Middle body of an air-operated double diaphragm pump. Origin: middle of the rod; x along it, y to the air inlet, z up.
- Liquid chambers: faces at x = ±67, eight 5/16-18 screws on a 178 mm circle, the first 22.5° from y, 13 mm counterbores 1.5 deep round them. Diaphragm rims between, 4.5 mm, to be squeezed to 3.5.
- Rod: 15.8 mm, travel ±20. Bushings 20 x 16 with 22.4 x 2.5 flanges; U-cups 25.4 x 4.8. Bumpers land at x = ±35.5 with 7.9 kN.
- Trip pins: 4 mm, at y = 34.3, z = 0; O-rings 3.8 x 1.5, kept in by bushings 10 x 4 and push-in retaining rings.
- Air valve at y = -47.5: foot 58.6 x 138, 84 wide beyond z = ±50. On it, (x, z): 3/8-16 screws (±32.5, ±59.5); supplies, 10 mm, (0, ±28); chamber feeds, 12 mm, (15, 14), (-15, -14); signals, 5 mm, (0, ±15.5); exhaust (0, 0).
- Pilot valve: foot 55 x 43, on a gasket over a floor at y = 18.5; same signals and exhaust.
- Inlet cap: 74 x 105 at y = 68, 5/16-18 screws (±25.5, ±40.5).
- 7 bar air; 5,000 a year.

Six kinds of neighbour meet here, and air must cross between them without pipes. At 5,000 a year that suits one A380 die casting with four slides, machined afterwards from both rims, the valve face and the inlet side.

Each rim carries eight tapped collars, 12.8 mm across and 5 mm high. They enter the chambers' counterbores by 1.5 mm, so they centre the chamber and leave exactly 3.5 mm for the rubber.

The supplies run straight from the pilot cavity to the valve face, through the wall between the two air rooms. The feeds are only 10 mm deep, because deep pockets bring each air room close to the valve face. The same pockets core out the thick middle.

A 20 mm bore runs right through for the rod. Its shoulders stop the bushing flanges, and a closed groove beyond each holds the U-cup. The space round the rod between the bushings carries the pilot's exhaust to the valve, which saves a passage.

CAD program (FreeCAD, mm):

```python
"""Centre housing."""

import math

import FreeCAD as App
import Part
from FreeCAD import Vector

UNC_5_16 = (7.94, 1.411)
UNC_3_8 = (9.53, 1.588)
STOCK = 0.5  # on machined faces of the die castings
RIM_R, BOLT_R = 99.5, 89
HOUSING_X = 63.5
CHAMBER_X = 67
MOUTH_R, RELIEF_R = 77.5, (83.5, 95)  # the diaphragm's clamp begins at the mouth; reliefs lie between the screws
COLLAR_D = 12.8
COLLAR_SINK = 1.5
COLLAR_X = CHAMBER_X + COLLAR_SINK
RIM_BOLTS = [(BOLT_R * math.cos(a), BOLT_R * math.sin(a)) for a in (math.radians(22.5 + 45 * k) for k in range(8))]
FLOOR_X = 35.5
BUSH_D = 20
BUSH_FLANGE_T = 2.5
GLAND_D = 22.9
CUP_D = 25.4
CUP_ROOM = 5.3
CUP_X = 28
BUMPER_SEAT_D = 33
BLOCK_TOP, BLOCK_BACK, VALVE_PAD_Y, INLET_PAD_Y, CAVITY_Y = 68.5, 16, -47.5, 68, 18.5
RATING_HOLES = [(i * 27.5, -14.5 + j * 22.5) for i in (-1, 1) for j in (-1, 1)]
VALVE_BOLTS = [(i * 32.5, j * 59.5) for i in (-1, 1) for j in (-1, 1)]
INLET_BOLTS = [(i * 25.5, j * 40.5) for i in (-1, 1) for j in (-1, 1)]
INLET_W = 74
INLET_H = 105
INLET_R = 11.5
VALVE_THREAD, CORE_MEET = 18.5, -14
PAD_W, PAD_EARS, PAD_EAR_Z, PAD_R = 60, 87, 48, 9.525  # the milled seat of the air valve
PORT_PITCH, AIR_D, FEED_D, SIGNAL_D = 14, 10, 12, 5
SUPPLIES = [(0, s * 2 * PORT_PITCH) for s in (1, -1)]
FEEDS = [(s * 15, s * PORT_PITCH) for s in (1, -1)]
SIGNALS = [(0, s * 15.5) for s in (1, -1)]
PILOT_Y = 34.3
PILOT_W = 55
PILOT_H = 43
PILOT_R = 6
PILOT_VENT = 3.2
PILOT_ROOM = 0.6
PIN_D = 4
PIN_STOP = 28.2
PIN_BOSS_X = 37
PIN_BUSH_D = 10
PIN_BUSH_X = 32
PIN_SEAL_D = 6.4
PIN_SEAL_W = 2

ORIGIN, X, Z = Vector(0, 0, 0), Vector(1, 0, 0), Vector(0, 0, 1)


def frame(origin, x_dir, normal):
    """The placement of a plane, from its origin, its x direction and its normal."""
    return App.Placement(origin, App.Rotation(x_dir, normal.cross(x_dir), normal, "ZXY"))


def at_x(x, s=1):
    """A plane across the x axis, on the side s, that faces outwards."""
    return frame(Vector(s * x, 0, 0), Vector(0, s, 0), Vector(s, 0, 0))


def at_y(y, s=-1):
    """A plane for sketches in x and z; its normal is -y, or +y if s is 1."""
    return frame(Vector(0, y, 0), Vector(1, 0, 0), Vector(0, s, 0))


def at_z(z):
    return frame(Vector(0, 0, z), Vector(1, 0, 0), Vector(0, 0, 1))


def closed(joints):
    """A closed wire with straight lines between its joints: single points, or three points of an arc."""
    edges = []
    for joint, following in zip(joints, joints[1:] + joints[:1]):
        if len(joint) == 3:
            edges.append(Part.Arc(*joint).toShape())
        edges.append(Part.LineSegment(joint[-1], following[0]).toShape())
    return Part.Wire(edges)


def outline(corners):
    """A polygon; a third number rounds its corner."""
    points = [Vector(c[0], c[1], 0) for c in corners]
    joints = []
    for k, corner in enumerate(corners):
        here = points[k]
        if len(corner) == 2:
            joints.append([here])
            continue
        radius = corner[2]
        a = (points[k - 1] - here).normalize()
        b = (points[(k + 1) % len(points)] - here).normalize()
        half = a.getAngle(b) / 2
        reach = radius / math.tan(half)
        middle = (a + b).normalize() * (radius / math.sin(half) - radius)
        joints.append([here + a * reach, here + middle, here + b * reach])
    return closed(joints)


def mirrored(corners):
    """The corners of a half outline, followed by those across its second axis."""
    return corners + [(-u, *rest) for u, *rest in corners[::-1] if u]


def rounded(w, h, radius, centre=(0, 0)):
    """A rectangle with round corners."""
    u, v = centre
    return outline([(u + i * w / 2, v + j * h / 2, radius) for i, j in ((-1, -1), (1, -1), (1, 1), (-1, 1))])


def extruded(plane, sketch, height):
    """Runs a sketch straight from a plane along its normal."""
    solid = Part.Face(sketch).extrude(Vector(0, 0, height))
    solid.Placement = plane
    return solid


def drafted(plane, sketch, depth, taper):
    """Runs a sketch from a plane along its normal; its outline narrows by the taper."""
    inset = abs(depth) * math.tan(math.radians(taper))
    head = sketch.makeOffset2D(-inset, join=2)
    head.translate(Vector(0, 0, depth))
    solid = Part.makeLoft([sketch, head], True)
    solid.Placement = plane
    return solid


def spin(corners, origin=ORIGIN, along=X):
    """Revolves a half section of (radius, height) corners."""
    radial = Vector(0, 0, -1)
    solid = Part.Face(outline(corners)).revolve(Vector(0, 0, 0), Vector(0, 1, 0), 360)
    solid.Placement = frame(origin, radial, radial.cross(along))
    return solid


def bore(plane, places, d, depth, taper=0):
    """Holes or bosses that run from a plane, against its normal."""
    solids = []
    for u, v in places:
        start, down = Vector(u, v, 0), Vector(0, 0, -1)
        if taper:
            end = d / 2 - depth * math.tan(math.radians(taper))
            solid = Part.makeCone(d / 2, end, depth, start, down)
        else:
            solid = Part.makeCylinder(d / 2, depth, start, down)
        solid.Placement = plane
        solids.append(solid)
    return solids


def tap_drill(thread):
    d, pitch = thread
    return round(d - pitch, 1)


def tapped(plane, places, thread, depth):
    """Blind tapped holes, with the drill's run-out under them."""
    d, pitch = thread
    r, end = tap_drill(thread) / 2, depth + 2 * pitch
    return [
        spin(
            [(0, 0), (d / 2, 0), (d / 2, depth), (r, depth), (r, end), (0, end + r * math.tan(math.radians(20)))],
            plane.multVec(Vector(u, v, 0)), plane.Rotation.multVec(Vector(0, 0, -1)))
        for u, v in places
    ]


def channel(points, width):
    """Round-ended slots from point to point."""
    r = width / 2
    path = [Vector(u, v, 0) for u, v in points]
    path += path[-2:0:-1]  # there and back, with the outline on the right
    joints = []
    for k, here in enumerate(path):
        a = (here - path[k - 1]).normalize()
        b = (path[(k + 1) % len(path)] - here).normalize()
        right_a, right_b = a.cross(Z), b.cross(Z)
        if a.cross(b).z < -1e-6:  # the inside of a bend
            joints.append([here + (right_a + right_b) * (r / (1 + right_a.dot(right_b)))])
        else:
            joints.append([here + right_a * r, here + (a - b).normalize() * r, here + right_b * r])
    return closed(joints)


def rim_reliefs(face, depth):
    """Pockets between the screws of a rim, which core it out and give the squeezed rubber room.."""
    r, width = sum(RELIEF_R) / 2, RELIEF_R[1] - RELIEF_R[0]
    points = [(r * math.cos(a), r * math.sin(a)) for a in (-0.22, 0, 0.22)]
    pocket = drafted(at_x(face), channel(points, width), depth, 4)
    n = len(RIM_BOLTS)
    return [pocket.rotated(ORIGIN, X, 360 / n * k) for k in range(n)]


def beyond(plane):
    """All that stands over a plane, to be milled away."""
    box = Part.makeBox(300, 300, 50, Vector(-150, -150, 0))
    box.Placement = plane
    return box


def d_shape(radius, back, lean=0):
    """A half round about the plane's origin, with straight sides that run back along its y and spread by lean."""
    a = math.radians(lean)
    u, v, wide = radius * math.cos(a), -radius * math.sin(a), radius / math.cos(a) + back * math.tan(a)
    return closed([
        [Vector(-u, v, 0), Vector(0, -radius, 0), Vector(u, v, 0)],
        [Vector(wide, back, 0)],
        [Vector(-wide, back, 0)],
    ])


def air_room():
    """One air chamber, with the pockets that core out the middle of the housing.."""
    face = HOUSING_X + STOCK
    pockets = []
    for y0, y1, z, floor in ((-41.8, 12, 41.7, 4.2), (8, 12, 63.2, 4.2), (-4, 12.2, 61.7, 10.5), (-41.8, 12, 63, 27)):
        shape = rounded(y1 - y0, 2 * z, 1.4, ((y0 + y1) / 2, 0))
        pockets.append(drafted(at_x(floor), shape, 50 - floor, -1.2))
    beside = outline([(10, -22, 3), (57.5, -22, 18), (57.5, 22, 18), (10, 22, 3)])
    pockets.append(drafted(at_x(33), beside, 17, -1.2))  # beside the pilot cavity
    pockets = pockets[0].fuse(pockets[1:])
    pockets = pockets.common(spin([(0, 0), (63.5, 0), (64.1, 50), (0, 50)]))
    for z in (VALVE_BOLTS[-1][1], -VALVE_BOLTS[-1][1]):  # bosses of the valve's screws
        plane = frame(Vector(VALVE_BOLTS[-1][0], -17, z), Vector(0, 0, 1), Vector(0, -1, 0))
        pockets = pockets.cut(extruded(plane, d_shape(8.5, 12, 2), 30))

    room = (
        spin([(0, FLOOR_X), (54.5, FLOOR_X, 12), (75.9, HOUSING_X - 0.25, 6), (MOUTH_R + 3.5, face), (MOUTH_R + 3.5, face + 1), (0, face + 1)])
        .fuse(pockets)
        .cut(bore(at_y(-45), SUPPLIES, AIR_D + 7.5, 62))
        .cut(spin([(0, 0), (15.5, 0), (14.9, FLOOR_X + STOCK), (0, FLOOR_X + STOCK)]))
    )
    for j in (1, -1):
        path = [(14.3, j * 8.2), (12.4, j * 11.3), (12.4, j * 20)]
        room = room.fuse(drafted(at_x(4.2), channel(path, 3), 34, -0.6))
    return (
        room
        .fuse(spin([(0, 0), (BUSH_D / 2 - 0.75, 0), (BUSH_D / 2 - 0.35, FLOOR_X + 1), (0, FLOOR_X + 1)]))
        .cut(spin([(0, 30), (8.5, 30), (8, PIN_BOSS_X), (0, PIN_BOSS_X)], Vector(0, PILOT_Y, 0)))
        .fuse(bore(at_x(PIN_BOSS_X), [(PILOT_Y, 0)], PIN_BUSH_D - 1, PIN_BOSS_X - PIN_BUSH_X - STOCK, 3))
        .fuse(rim_reliefs(face, -5.5))
        .fuse(bore(at_x(COLLAR_X + STOCK), RIM_BOLTS, 6.3, 13.5, 2))
    )


def pilot_cavity():
    """The cavity for the pilot valve, and the cored holes and pockets round it.."""
    back, floor = at_y(INLET_PAD_Y + STOCK, 1), at_y(CAVITY_Y + 1, 1)
    cavity = []
    for w, h in ((PILOT_W + 3.2, PILOT_H + 3.2), (28, 72)):
        cavity.append(drafted(back, rounded(w, h, PILOT_R - 0.5), CAVITY_Y - INLET_PAD_Y, 1.2))
    cavity += bore(floor, SUPPLIES, AIR_D - 0.4, CAVITY_Y + 1 - CORE_MEET, 1.2)
    cavity += bore(floor, SIGNALS, SIGNAL_D - 0.6, 7, 3)
    cavity += bore(floor, [(0, 0)], PILOT_VENT - 0.3, 7, 2)
    cavity += bore(back, INLET_BOLTS, 6.4, 10.5, 1.5)
    for j in (1, -1):
        cavity.append(drafted(back, channel([(-14.5, j * 44.8), (14.5, j * 44.8)], 8.4), -7.5, 3))
        for i in (1, -1):
            cavity.append(drafted(back, channel([(i * 20.5, j * 30), (i * 30.5, j * 30)], 6.4), -7.5, 3))
    return cavity


def valve_seat_cores():
    """The cored holes and pockets under the air valve.."""
    y = VALVE_PAD_Y - STOCK
    front = at_y(y)
    cores = bore(front, SUPPLIES, AIR_D - 0.4, CORE_MEET - y, 1.2)
    cores += bore(front, VALVE_BOLTS, 7.6, 27, 1.5)
    for z in (54.5, -54.5):
        cores.append(drafted(front, rounded(46, 20, 3, (0, z)), -7, 3))
    return cores


def shoulders(solid, z):
    """The edges at the height z that run along y, on both sides."""
    return [e for e in solid.Edges if abs(e.CenterOfMass.z - z) < 0.01 and abs(e.CenterOfMass.x) > 1]


def housing_casting():
    face, front, back = HOUSING_X + STOCK, VALVE_PAD_Y - STOCK, INLET_PAD_Y + STOCK
    block = drafted(at_z(0), outline(mirrored([(43.2, front - 2), (43.2, BLOCK_BACK + 1.2)])), BLOCK_TOP, 1)
    block = block.makeFillet(9.5, shoulders(block, BLOCK_TOP))
    block = block.fuse(block.mirror(ORIGIN, Z)).cut(beyond(at_y(front)))
    # they thicken the wall in the gutters between block and dishes
    gussets = drafted(at_z(0), outline(mirrored([(50, -32), (50, BLOCK_BACK + 0.6)])), BLOCK_TOP, 1)
    gussets = gussets.fuse(gussets.mirror(ORIGIN, Z)).common(Part.makeCylinder(67.4, 90, Vector(-45, 0, 0), X))
    pad = drafted(at_z(0), outline(mirrored([(INLET_W / 2 + 0.9, 55.5), (INLET_W / 2 + 0.9, back + 1)])), INLET_H / 2, 1)
    pad = pad.makeFillet(INLET_R, shoulders(pad, INLET_H / 2))
    pad = pad.fuse(pad.mirror(ORIGIN, Z)).cut(beyond(at_y(back, 1)))
    tee = mirrored([(22.5, -36.5, 5), (22.5, -11, 5), (6, -11, 9), (6, 5, 5)])
    pocket = drafted(at_z(BLOCK_TOP), outline(tee), -23, 2)
    pocket = pocket.makeFillet(3.5, [e for e in pocket.Edges if e.CenterOfMass.z < BLOCK_TOP - 23 + 0.01])

    def at_mouth(edge):
        """Whether an edge lies round the mouth of a pocket, in the top or the bottom of the block."""
        c = edge.CenterOfMass
        return abs(abs(c.z) - BLOCK_TOP) < 0.01 and abs(c.x) < 25 and -40 < c.y < 10

    dish = (
        spin([(0, 30.8), (58, 32.3, 16), (76.5, 54, 18), (RIM_R - 0.7, 54.8), (RIM_R, 55.5), (RIM_R, face), (0, face)])
        .fuse(bore(at_x(COLLAR_X + STOCK), RIM_BOLTS, COLLAR_D + 2 * STOCK, COLLAR_X - HOUSING_X + 1, -2))
    )
    housing = (
        dish
        .fuse(dish.mirror(ORIGIN, X))
        .fuse(block)
        .fuse(gussets)
        .fuse(pad)
        .cut([pocket, pocket.mirror(ORIGIN, Z)])
    )
    housing = housing.makeFillet(1.2, [e for e in housing.Edges if at_mouth(e)])
    for w, h in ((34, 27), (17.5, 40)):  # round the pilot cavity
        wall = outline(mirrored([(w, -h, 8), (w + 0.8, 0), (w, h, 8)]))
        housing = housing.fuse(extruded(at_y(10), wall, -50))
    room = air_room()
    return (
        housing
        .cut(room)
        .cut(room.mirror(ORIGIN, X))
        .cut(pilot_cavity())
        .cut(valve_seat_cores())
        .cut(bore(at_z(BLOCK_TOP), RATING_HOLES, 2.8, 3, 3))  # for a rating plate
    )


front, back = at_y(VALVE_PAD_Y), at_y(INLET_PAD_Y, 1)
housing = housing_casting()
for s in (1, -1):
    housing = (
        housing
        .cut(beyond(at_x(HOUSING_X, s)))
        .fuse(bore(at_x(COLLAR_X, s), RIM_BOLTS, COLLAR_D, COLLAR_X - HOUSING_X))
        .cut(bore(at_x(COLLAR_X, s), RIM_BOLTS, UNC_5_16[0], 17))
    )
    for d, x, depth in ((BUMPER_SEAT_D, FLOOR_X + 1, 1), (BUSH_D, FLOOR_X, FLOOR_X), (GLAND_D, FLOOR_X, FLOOR_X - CUP_X + BUSH_FLANGE_T),
                        (CUP_D, CUP_X + CUP_ROOM, CUP_ROOM)):
        housing = housing.cut(bore(at_x(x, s), [(0, 0)], d, depth))
    for d, x in ((PIN_BUSH_D, PIN_BUSH_X), (PIN_SEAL_D, PIN_BUSH_X - PIN_SEAL_W), (PIN_D + 0.2, PIN_STOP - 1)):
        housing = housing.cut(bore(at_x(PIN_BOSS_X, s), [(s * PILOT_Y, 0)], d, PIN_BOSS_X - x))

housing = housing.cut(Part.makeBox(PAD_W, 20, 160, Vector(-PAD_W / 2, VALVE_PAD_Y - 20, -80)))
for z in (PAD_EAR_Z + 20, -PAD_EAR_Z - 20):
    housing = housing.cut(extruded(front, rounded(PAD_EARS, 40, PAD_R, (0, z)), 20))

result = (
    housing
    .cut(tapped(front, VALVE_BOLTS, UNC_3_8, VALVE_THREAD))
    .cut(bore(front, SUPPLIES, AIR_D, CAVITY_Y + 1 - VALVE_PAD_Y))
    .cut(bore(front, SIGNALS, SIGNAL_D, CAVITY_Y + 1 - VALVE_PAD_Y))
    .cut(bore(front, [(0, 0)], SIGNAL_D, -VALVE_PAD_Y))
    .cut(bore(back, [(0, 0)], PILOT_VENT, INLET_PAD_Y))
    .cut(bore(front, FEEDS, FEED_D, 10))
    .cut(Part.makeBox(INLET_W + 4, 1, INLET_H + 2, Vector(-INLET_W / 2 - 2, INLET_PAD_Y, -INLET_H / 2 - 1)))
    .cut(bore(back, INLET_BOLTS, UNC_5_16[0], 14))
    .cut(extruded(at_y(CAVITY_Y), rounded(PILOT_W + PILOT_ROOM, PILOT_H + PILOT_ROOM, PILOT_R), -1))
    .removeSplitter()
)
Part.show(result)
```
